This ferrule joins a fuse tube to the folding joint that lets the fuse drop open. Datum is the upright tube's axis, at the height of the joint's pin; 20,000 a year.

The tube is 22 mm across and has a ring groove at datum height for two 3 mm cross pins, centred 11 mm in front of and behind the axis. The joint's pin, 4 mm thick, is 24 mm behind. It also passes through a trunnion knuckle 15.4 mm wide and 15 mm across. A heel on the knuckle reaches 8.5 mm in front of the pin and must end the fold at 85 degrees, against a face of the ferrule that lies 8 mm below the datum when closed. The trunnion's front face, 22 mm behind the axis, is the closed stop from 9.5 to 22 mm below the datum. There a plunger, 15.5 mm below, pushes forward with 115 N; its head's face is 24 mm behind the axis. Until the link melts, two ejector teeth, 6.8 to 8 mm to either side of the middle, must hold the ferrule back: their rear faces are 19 mm behind the axis, 25.5 to 30 mm below. The tube bears down with up to 300 N, outdoors.

Barrel, fork, stop and catch have to keep their places to one another, so I cast them as one piece in brass by the lost-wax process and drill the pin holes.

The barrel is 28 mm across and 41 mm long. Its 22.3 mm bore leaves 0.15 mm all round for cement, and the two cross pins lock into the tube's groove if the cement fails. The front pin runs close to the barrel's outside, so a 7.5 mm boss thickens the wall there.

Two ears, 4 mm thick and 16 mm apart, straddle the knuckle. Under 300 N the 4 mm pin presses on them with 300 / (2 x 4 x 4) = 9 MPa. Between the ears a web comes down to the trunnion's face and forms the stop. Its top meets the knuckle's heel and ends the fold. At the bottom the web ends in a lip 3 mm thick and 16 mm wide, which the ejector's two teeth hook from the front. A pip 2 mm high on the web meets the plunger's head, so the push starts 15.5 mm below the joint's pin.

The part in CadQuery (millimetres):

```python
"""Lower ferrule.

The origin is the trunnion's pivot, with X to the front and Z up.
The brief's datum lies at X = 29, Z = 34.
"""

import cadquery as cq

TUBE_X = 160
PIVOT, TOGGLE = (131, 0, 26), (5, 34)
OFFSET = TUBE_X - PIVOT[0]
KNUCKLE_R = 7.5
FORK_W = 16
EARS_W = 24
PIN_HOLE = 4.1
BUTT_X = 7
CATCH_X = 10
CATCH_Z = 5
KICK_PIP_H = 2
KICK_Z = 18.5
TUBE_D = 22
BOND = 0.3
FERRULE_D, LOWER_FROM, LOWER_TO = 28, 16, 57
CROSS_PIN_D = 3
CROSS_PIN_L = 20


def prism(corners, width):
    """An outline in XZ, drawn out evenly to both sides."""
    return cq.Workplane("XZ", origin=(0, width / 2, 0)).polyline(corners).close().extrude(width)


def cross_bar(at, d, length):
    """A cylinder along Y through (x, z)."""
    x, z = at
    return cq.Workplane("XZ", origin=(x, length / 2, z)).circle(d / 2).extrude(length)


holes = True

shelf, top = TOGGLE[1] - KNUCKLE_R - 0.5, TOGGLE[1] + KNUCKLE_R
pins = [(OFFSET + x, TOGGLE[1]) for x in (-TUBE_D / 2, TUBE_D / 2)]

ears = (
    prism([(TOGGLE[0], top), (TOGGLE[0], shelf + 0.5), (12, shelf + 0.5), (12, LOWER_FROM), (OFFSET, LOWER_FROM), (OFFSET, top)], EARS_W)
    .edges("|Y")
    .edges(cq.selectors.BoxSelector((11, -1, LOWER_FROM - 1), (13, 1, shelf + 1)))
    .fillet(2)
    .union(cross_bar(TOGGLE, 2 * KNUCKLE_R, EARS_W))
    .cut(cq.Workplane("XY").box(100, FORK_W, 100))
)

# stop and catch
stop = (
    prism([(BUTT_X, shelf), (BUTT_X, CATCH_Z), (CATCH_X, CATCH_Z), (CATCH_X, 8.5), (14, LOWER_FROM), (OFFSET, LOWER_FROM), (OFFSET, shelf)], FORK_W)
    .edges("|Y and <X")
    .fillet(1)
    .edges(cq.selectors.NearestToPointSelector((CATCH_X, 0, 8.5)))
    .fillet(2)
)

# pip for the plunger
pip = cq.Workplane(
    obj=cq.Solid.makeCone(1, 2.5, KICK_PIP_H, pnt=cq.Vector(BUTT_X - KICK_PIP_H, 0, KICK_Z), dir=cq.Vector(1, 0, 0))
)

sleeve = cq.Workplane("XY", origin=(OFFSET, 0, LOWER_FROM)).circle(FERRULE_D / 2).extrude(LOWER_TO - LOWER_FROM)
bore = cq.Workplane("XY", origin=(OFFSET, 0, 0)).circle((TUBE_D + BOND) / 2).extrude(LOWER_TO + 1)

ferrule = (
    ears.union(stop)
    .union(pip)
    .union(sleeve)
    .union(cross_bar(pins[1], 7.5, CROSS_PIN_L))
    .cut(bore)
)
if holes:
    ferrule = ferrule.cut(cross_bar(TOGGLE, PIN_HOLE, EARS_W))
    for at in pins:
        ferrule = ferrule.cut(cross_bar(at, CROSS_PIN_D, EARS_W))

result = ferrule
```
